- Joins a touch screen of about 1 kg to the end of a robot's tubular push handle.
- Datum: middle of the screen's back; x across, y away from the screen, z up.
- Screen: M4 threads at x ±37.5, z −3 and −38, behind a flat back.
- Handle: box tube 70 mm wide, underside at z 24, end at y 4. M4 threads in its underside at x ±22, y 22 and 54.
- The screen's cable runs straight from its back into the tube's open end at z 39, and must stay free.
- Users may press 50 N on the screen's lower edge, at z −92.
- 300 a year, indoors, in view.

Two flat faces at right angles need joining, so one bend in 3 mm S235 does it, laser cut and powder coated.

The horizontal leg lies under the tube, and the other hangs down behind the screen. Nothing then rises above z 24, and the cable at z 39 runs into the tube undisturbed.

A 50 N press at the lower edge acts 116 mm below the bend: 5.8 Nm. On a section 92 × 3 mm less two screw holes, with a modulus of 125 mm³, that is 47 MPa, far below the steel's yield. The width of 92 mm also puts the centres of the screen's holes 8.5 mm from the edge.

The legs measure 72 and 64 mm, which leaves 10 mm beyond the last holes. All eight holes are 4.5 mm, to let the screen be squared up before tightening.

CAD program (CadQuery, mm):

```python
"""Screen bracket. Its origin is in the middle of the screen's back.

Here y runs toward the screen, against the brief's y, so the handle lies at negative y.
"""

import cadquery as cq

HEIGHT = 650
SIDES = {"right": -1, "left": 1}
BOTH = tuple(SIDES.values())
CLEAR = {3: 3.4, 4: 4.5, 5: 5.5, 6: 6.6, 8: 9}  # ISO 273 clearance holes
SHEET = 3


def pairs(x, *ys):
    """Points on both sides of the centre line."""
    return [(s * x, y) for s in BOTH for y in ys]


HINGE_Z = 597
STEM = (70, 30)
SCREEN = (294, 184, 24)
SCREEN_Y = 232
SCREEN_Z = HEIGHT - SCREEN[1] / 2
VESA = pairs(37.5, -38, -3)  # VESA MIS-C, 75 x 35, about the screen's middle
STEM_SCREWS = pairs(22, 178, 210)


top = HINGE_Z - STEM[1] / 2 - SCREEN_Z
bracket = (
    cq.Workplane("YZ")
    .moveTo(0, -48)
    .lineTo(0, top - 2 * SHEET)
    .tangentArcPoint((-2 * SHEET, top), relative=False)
    .lineTo(-64, top)
    .lineTo(-64, top - SHEET)
    .lineTo(-2 * SHEET, top - SHEET)
    .tangentArcPoint((-SHEET, top - 2 * SHEET), relative=False)
    .lineTo(-SHEET, -48)
    .close()
    .extrude(46, both=True)
)
vesa_holes = cq.Workplane("XZ").pushPoints(VESA).circle(CLEAR[4] / 2).extrude(HEIGHT, both=True)
stem_holes = (
    cq.Workplane("XY")
    .pushPoints([(x, y - SCREEN_Y) for x, y in STEM_SCREWS])
    .circle(CLEAR[4] / 2)
    .extrude(HEIGHT, both=True)
)

result = bracket.cut(vesa_holes).cut(stem_holes)
```
